Two 60 mm propellers of a toy aircraft spin in a guard, which this part closes from above. In mm from the middle of the guard's underside (x outboard, y along, z up), the lower half ends at z 3, its ends rounded to 37.2 about y ±34; screws rise to z 6.8 at (0, 0), (±35.1, 0), (0, ±69.1), (34.6, ±40.1), and 1.0 pegs at (±23.4, ±60), z 10 to 11.5. Propeller hubs at y ±35.6 reach z 16.9, and the blades z 16.7. Hinge lugs, topped at z 11.3, have channels to fill down to z 8 from x -42.2: 3.4 wide at y ±33.7, over wires, and 2.9 wide at y ±38, with a screw at x -40.1. A 5 N fingertip on top must not reach the blades; the height limit is z 24, and every gram counts, for 400,000 a year, indoors.

Crashes and weight point to polypropylene: it is light, and it bends and recovers. It is moulded with a straight pull, the side windows lying in a wall that leans 1.5°.

The roof, at z 21.6, is a lattice of diagonal bars 0.9 mm wide. They are 2.4 mm deep, because bars on edge are seven times as stiff as the same bars laid flat. The slots between them are 8.5 mm wide. Over each hub a pip ends at z 17.7, 0.8 mm clear, so that pressing there lands on the hub first. Elsewhere the lattice is softer, and that sets the bars' depth: at 1.8 mm I would expect about 3 N at the worst place, short of the 5 N asked, and a finger could reach the turning blades. Stiffness grows with the cube of the depth, so bars 2.4 mm deep bear about 3 × (2.4 / 1.8)³ = 7 N. The added depth lies on top, within the height limit of 24, so that the undersides stay at z 19.2, 2.5 mm above the blades. It costs about 1 g, which a guard over blades has to spend.

Pillars run down to the seven screws, with 1.12 mm pilot holes, and four ribs take the pegs. Two tongues at each lug fill the channels with 0.05 mm of play on each side: one shuts the wires in, the other takes the lug's screw.

The part in FreeCAD (millimetres):

```python
"""Upper cage."""

import math
import FreeCAD as App
import Part
from FreeCAD import Vector

DRAFT = 0.6
WALL = 1.1
THIN = 1.0
PILOT_D = 1.12
HEAD_BORE = 2.9
PILOT_DEEP = 4.5
BOSS_D = 3.0
CAGE_X, CAGE_R, CAGE_END, CAGE_H = 53.5, 37.2, 34, 21.6
CAGE_LEAN, CAGE_ROUND = 1.5, 2.2
RIM_R = 34.3
RIB_W = 3.2
CAGE_SEAM, WINDOW_TOP = 3, 18.5
POST_W, POST_BLEND = 6.5, 1.5
POST_ANGLES = (-42, 0, 42, 80)  # from the tip, outboard
SCREWED_POSTS, PEGGED_POSTS = (0, 80), (-42, 42)
DOWEL_R = 35
DOWEL_SEAM = 10
DOWEL_RIB_D = 2.8
DOWEL_D, DOWEL_L = 1, 1.5
INNER_POST_Y = 27.3
CAGE_SCREW_R = 35.1
GUSSETS = ((3.2, 9), (5, 5))  # the first number is the reach of the ribs beside the middle pillar; the others belong to the lower half
HUB_Y = 35.6
BAR_W = 0.9
TOP_BAR_H = 2.4  # keeps a 5 N fingertip off the blades
BAR_PITCH = 13.25
PIP_D, PIP_GAP = 2, 0.8  # over each propeller's hub, clear of its gate mark when the rotor lifts
TOP_BARS = range(-4, 4)
CROSS_BARS = (0, HUB_Y, 2 * HUB_Y)
ARM_W, ARM_H = 9.8, 8
PANEL_BLEND = 3
PROP_Z = 14.5
PROP_HUB_HIGH = 2.4
FOLD_X = 8.3
FOLD_Z = ARM_H
KNUCKLE = 3
PLAY = 0.2
LUG_SCREW_X = 13.4
LUG_SCREW_Y = 38
DUCT_Y = 33.7
DUCT_W = 3.4
LID_STEP_X, LID_STEP = 14.9, 0.15
SEAM = 11.3
SIDES = (1, -1)
ORIGIN, UP = Vector(0, 0, 0), Vector(0, 0, 1)


def boss(places, d, z0, z1, draft=0.0):
    """Round bosses or holes along z, d across at z0 and narrowing toward z1."""
    high = abs(z1 - z0)
    tip = d - 2 * high * math.tan(math.radians(draft))
    axis = Vector(0, 0, z1 - z0)
    if draft:
        return [Part.makeCone(d / 2, tip / 2, high, Vector(x, y, z0), axis) for x, y in places]
    return [Part.makeCylinder(d / 2, high, Vector(x, y, z0), axis) for x, y in places]


def block(xs, ys, z0, z1, draft):
    """A rib or pad between two x and two y at z0, narrowing toward z1."""
    inset = abs(z1 - z0) * math.tan(math.radians(draft))
    wires = []
    for z, d in ((z0, 0), (z1, inset)):
        x0, x1 = min(xs) + d, max(xs) - d
        y0, y1 = min(ys) + d, max(ys) - d
        wires.append(Part.makePolygon([Vector(x0, y0, z), Vector(x1, y0, z), Vector(x1, y1, z), Vector(x0, y1, z), Vector(x0, y0, z)]))
    return Part.makeLoft(wires, True, True)


def about(middle, width):
    return middle - width / 2, middle + width / 2


def mirrored(shapes):
    """The shapes, and those that lie wholly on the +y side repeated on the other."""
    return shapes + [s.mirror(ORIGIN, Vector(0, 1, 0)) for s in shapes if s.BoundBox.YMin > 0]


def on_rim(angle, r):
    return r * math.sin(math.radians(angle)), CAGE_END + r * math.cos(math.radians(angle))


PILLARS = [on_rim(a, CAGE_SCREW_R) for a in SCREWED_POSTS] + [(s * CAGE_SCREW_R, 0) for s in (*SIDES, 0)]
DOWELS = [on_rim(a, DOWEL_R) for a in PEGGED_POSTS]
POSTS = [(on_rim(a, RIM_R - 1), a) for a in POST_ANGLES] + [((RIM_R - 1, 0), 90), ((1 - RIM_R, 0), -90), ((1 - RIM_R, INNER_POST_Y), -90)]
HINGE_X = FOLD_X - CAGE_X
ARM_SIDES = about(HUB_Y, ARM_W)


def oval(r, z=0):
    a, b = Vector(r, -CAGE_END, z), Vector(r, CAGE_END, z)
    c, d = Vector(-r, CAGE_END, z), Vector(-r, -CAGE_END, z)
    return Part.Face(Part.Wire([
        Part.LineSegment(a, b).toShape(),
        Part.Arc(b, Vector(0, CAGE_END + r, z), c).toShape(),
        Part.LineSegment(c, d).toShape(),
        Part.Arc(d, Vector(0, -CAGE_END - r, z), a).toShape(),
    ]))


def lattice(bars):
    """A lattice with its rim and cross rib, over-high; windows too small to mould are closed."""
    under = CAGE_H - TOP_BAR_H
    bar = Part.makeBox(4 * CAGE_R, BAR_W, 2, Vector(-2 * CAGE_R, -BAR_W / 2, -1))
    net = [bar.rotated(ORIGIN, UP, 45).translated(Vector(0, HUB_Y + k * BAR_PITCH, 0)) for k in bars]
    net += [bar.rotated(ORIGIN, UP, -45).translated(Vector(0, y, 0)) for y in CROSS_BARS]
    # the cross rib, and all that lies behind it
    net.append(Part.makeBox(4 * CAGE_R, 4 * CAGE_R, 2, Vector(-2 * CAGE_R, RIB_W / 2 - 4 * CAGE_R, -1)))
    windows = [window for window in oval(RIM_R).cut(net).Faces if window.Area >= 2.5]
    openings = [w.translated(Vector(0, 0, under - 1)).extrude(Vector(0, 0, TOP_BAR_H + 3)) for w in windows]
    plate = oval(RIM_R + 1, under).extrude(Vector(0, 0, TOP_BAR_H + 1))
    return plate.cut(mirrored(openings))


def cage_skin(inset=0.0):
    """The upper cage's outside as a solid, or with an inset the room in it."""
    r, top = CAGE_R - inset, CAGE_H - inset
    high = top - CAGE_SEAM
    r_top = r - high * math.tan(math.radians(CAGE_LEAN))
    middle = Part.Face(Part.makePolygon([
        Vector(-r, -CAGE_END, CAGE_SEAM),
        Vector(r, -CAGE_END, CAGE_SEAM),
        Vector(r_top, -CAGE_END, top),
        Vector(-r_top, -CAGE_END, top),
        Vector(-r, -CAGE_END, CAGE_SEAM),
    ])).extrude(Vector(0, 2 * CAGE_END, 0))
    end = Part.makeCone(r, r_top, high, Vector(0, CAGE_END, CAGE_SEAM), UP, 180)
    skin = middle.multiFuse(mirrored([end])).removeSplitter().Solids[0]
    return skin.makeFillet(CAGE_ROUND - inset, [e for e in skin.Edges if abs(e.CenterOfMass.z - top) < 0.01])


def make_post():
    """A post at the origin that faces +y, flaring into the rim above it."""
    flare = POST_W / 2 + (WINDOW_TOP - CAGE_SEAM) * math.tan(math.radians(DRAFT))
    outline = [
        (-POST_W / 2, CAGE_SEAM), (POST_W / 2, CAGE_SEAM), (flare, WINDOW_TOP), (POST_W, WINDOW_TOP),
        (POST_W, WINDOW_TOP + THIN), (-POST_W, WINDOW_TOP + THIN), (-POST_W, WINDOW_TOP), (-flare, WINDOW_TOP),
    ]
    points = [Vector(x, 0, z) for x, z in outline]
    post = Part.Face(Part.makePolygon(points + points[:1])).extrude(Vector(0, 5, 0))
    corners = [
        e for e in post.Edges
        if abs(e.CenterOfMass.z - WINDOW_TOP) < 0.01 and abs(e.CenterOfMass.y - 2.5) < 0.01 and abs(e.CenterOfMass.x) < POST_W - 1
    ]
    return post.makeFillet(POST_BLEND, corners)


def cage_wall():
    """Top rim and posts, not yet trimmed to the skin."""
    post = make_post()
    places = POSTS + [((x, -y), 180 - angle) for (x, y), angle in POSTS if y > 0]
    parts = [post.rotated(ORIGIN, UP, -angle).translated(Vector(*place, 0)) for place, angle in places]
    parts += mirrored([block((-CAGE_R - 1, 1 - RIM_R), (INNER_POST_Y, ARM_SIDES[1] + 0.1), WINDOW_TOP, SEAM, DRAFT)])
    blend = Part.makeBox(5, PANEL_BLEND, PANEL_BLEND, Vector(1 - RIM_R - 5, ARM_SIDES[1], WINDOW_TOP - PANEL_BLEND))
    blend = blend.cut(Part.makeCylinder(
        PANEL_BLEND, 7, Vector(1 - RIM_R - 6, ARM_SIDES[1] + PANEL_BLEND + 0.1, WINDOW_TOP - PANEL_BLEND), Vector(1, 0, 0)))
    parts += [blend, blend.rotated(Vector(1 - RIM_R - 2.5, 0, 0), UP, 180)]
    rim = Part.makeBox(3 * CAGE_R, 5 * CAGE_R, CAGE_H + 1 - WINDOW_TOP, Vector(-1.5 * CAGE_R, -2.5 * CAGE_R, WINDOW_TOP))
    wall = rim.multiFuse(parts)
    wall = wall.cut(cage_skin(THIN))
    return wall.cut(oval(RIM_R + 0.2).extrude(Vector(0, 0, CAGE_H + 2)))


def make_upper_cage():
    """A pip over each propeller's hub lands on it before a lattice pressed there can reach the blades."""
    under, roof = CAGE_H - TOP_BAR_H, CAGE_H - THIN + 0.1
    lids = (DUCT_Y, DUCT_W), (LUG_SCREW_Y, HEAD_BORE)

    parts = boss([(0, HUB_Y)], PIP_D, roof, PROP_Z + PROP_HUB_HIGH + PIP_GAP, 3)
    parts += boss(PILLARS, BOSS_D + 0.35, roof, CAGE_SEAM, DRAFT)
    parts += boss(DOWELS, DOWEL_RIB_D + 0.2, roof, DOWEL_SEAM, DRAFT)
    for y, _ in lids:
        parts.append(block((0.6 - CAGE_R, 2.2 - CAGE_R), about(y, WALL + 0.1), roof, SEAM - 0.3, DRAFT))  # stiffens the panel over the lug
    parts.append(block((0.6 - CAGE_R, 2.8 - CAGE_R), about(INNER_POST_Y, WALL + 0.35), roof, CAGE_SEAM, DRAFT))
    parts.append(block(about(0, 2 * GUSSETS[0][0]), about(0, WALL + 0.1), under, CAGE_H - 5, DRAFT))
    cage = lattice(TOP_BARS).multiFuse([cage_wall()] + mirrored(parts))
    cage = cage.common(cage_skin()).removeSplitter()

    holes = boss(PILLARS, PILOT_D, CAGE_SEAM, CAGE_SEAM + PILOT_DEEP, DRAFT)
    holes += boss(DOWELS, DOWEL_D + 0.05, DOWEL_SEAM, DOWEL_SEAM + DOWEL_L + 0.3)

    # Two tongues lie between the lug's webs: one shuts the duct, the other takes the screw. Their inboard tops lie 0.15 below the lug's, so that the lug alone bears on the aircraft's body.
    tongues = [
        block((HINGE_X + KNUCKLE + PLAY, WALL - CAGE_R + 0.1), about(y, width - 0.1), SEAM, FOLD_Z, DRAFT)
        for y, width in lids
    ]
    cage = cage.multiFuse(mirrored(tongues)).removeSplitter()
    holes.append(Part.makeBox(LID_STEP_X - FOLD_X, ARM_W, LID_STEP, Vector(HINGE_X, ARM_SIDES[0], SEAM - LID_STEP)))
    holes += boss([(LUG_SCREW_X - CAGE_X, LUG_SCREW_Y)], PILOT_D, FOLD_Z, SEAM, DRAFT)
    return cage.cut(mirrored(holes)).removeSplitter()


result = make_upper_cage()
Part.show(result)
```
